- A mock lorry tyre on the outer side of each calf of a toy robot. It doesn't turn.
- Datum: the floor of a round recess in the shin, and its axis.
- The recess is 53.3 mm across at the floor and opens by 0.6 degrees. The corner at its floor has a 1 mm radius. Its wall rises at most 22 mm; the tyre should stand clearly out of it.
- A hub plate, 38 mm across and 1.5 mm thick, goes on the outer face. A round spigot behind it is 19.9 mm across and 1.5 mm long.
- Load: a 50 N push on the leg may land on the outer face.
- The toy has a tight mass limit.
- 200,000 a year, two in each toy.

A solid tyre of this size would weigh over 60 g, and there are two. So it is a cup, open towards the shin, with a 2 mm wall. It is ABS rather than rubber: it never has to grip, and ABS cements directly to the shin.

The outside is 52.8 mm across, for an easy fit in the recess, and 30 mm long, so it stands 8 mm out of the highest wall. A 0.5 mm chamfer at the foot wouldn't quite clear the rounded corner: the rim's flat would reach 25.9 mm from the axis and the corner starts at 25.66 mm, so a centred tyre would ride 0.03 mm above the floor, and one that lies off centre would ride higher on one side. So the chamfer is 1 mm, and the flat ends at 25.4 mm. Even with the tyre against the recess's wall, 0.26 mm off centre, the flat reaches no further than the corner's start; the rim sits flat on the floor and passes a push straight into the shin.

Twenty-six tread grooves, 1 mm deep, start 3 mm above the foot and run out at the outer side, where the mould can leave them. The full ring below them stiffens the rim. The outer face has a dish 1.6 mm deep for the hub plate and a 20 mm hole for its spigot.

CAD program (CadQuery, mm):

```python
"""Calf tyre."""

import math
import cadquery as cq

WALL = 2.0  # of all shells
RIB_DRAFT = 0.6
COVE = 1.0

HUB_CAP_R = 6
CALF_R = 26.5
CALF_TYRE_LONG = 30
CALF_DISH = 1.6
CALF_TREADS = 26
CALF_TYRE_FOOT = 1.0  # the chamfer that clears the rounded corner of the shin's recess


def upright(profile):
    """A profile of (radius, place along the axis[, fillet]) revolved."""
    points = [corner[:2] for corner in profile]
    sketch = cq.Sketch().polygon([*points, points[0]])
    for corner in profile:
        if len(corner) > 2:
            nearest = cq.selectors.NearestToPointSelector((corner[0], corner[1], 0))
            sketch = sketch.reset().vertices(nearest).fillet(corner[2])
    return cq.Workplane("XZ").placeSketch(sketch.reset()).revolve(360, (0, 0, 0), (0, 1, 0))


def treads(r, count, w0, w1):
    """Cross grooves in a tyre, open toward its side so that the mould leaves them."""
    deep, wide, high = 2.7, 1.1, w1 - w0
    flare = high * math.tan(math.radians(RIB_DRAFT))
    groove = cq.Workplane("XZ", origin=(r - 0.7 + deep / 2, 0, w0)).wedge(
        deep, high, wide, -flare, -flare, deep + flare, wide + flare, centered=(True, False, True)
    )
    return [groove.rotate((0, 0, 0), (0, 0, 1), 360 * (k + 0.5) / count) for k in range(count)]


r, long = CALF_R - 0.1, CALF_TYRE_LONG
tyre = upright([
    (0, 0),
    (r - CALF_TYRE_FOOT, 0),
    (r, CALF_TYRE_FOOT),
    (r - 0.4, long - 9, 12),
    (r - 3.6, long, 2.5),
    (r - 7, long),
    (r - 7.2, long - CALF_DISH),
    (0, long - CALF_DISH),
])
for groove in treads(r - 0.3, CALF_TREADS, 3, long):
    tyre = tyre.cut(groove)

r = CALF_R - 0.1 - WALL
tyre = tyre.cut(upright([
    (0, 0),
    (r, 0),
    (r - 0.6, long - 9.5, 10),
    (r - 2.8, long - 3.4, COVE),
    (0, long - 3.4),
]))
tyre = tyre.cut(cq.Workplane("XY").circle(HUB_CAP_R + 4).extrude(1.5 * long, both=True))

result = tyre
```
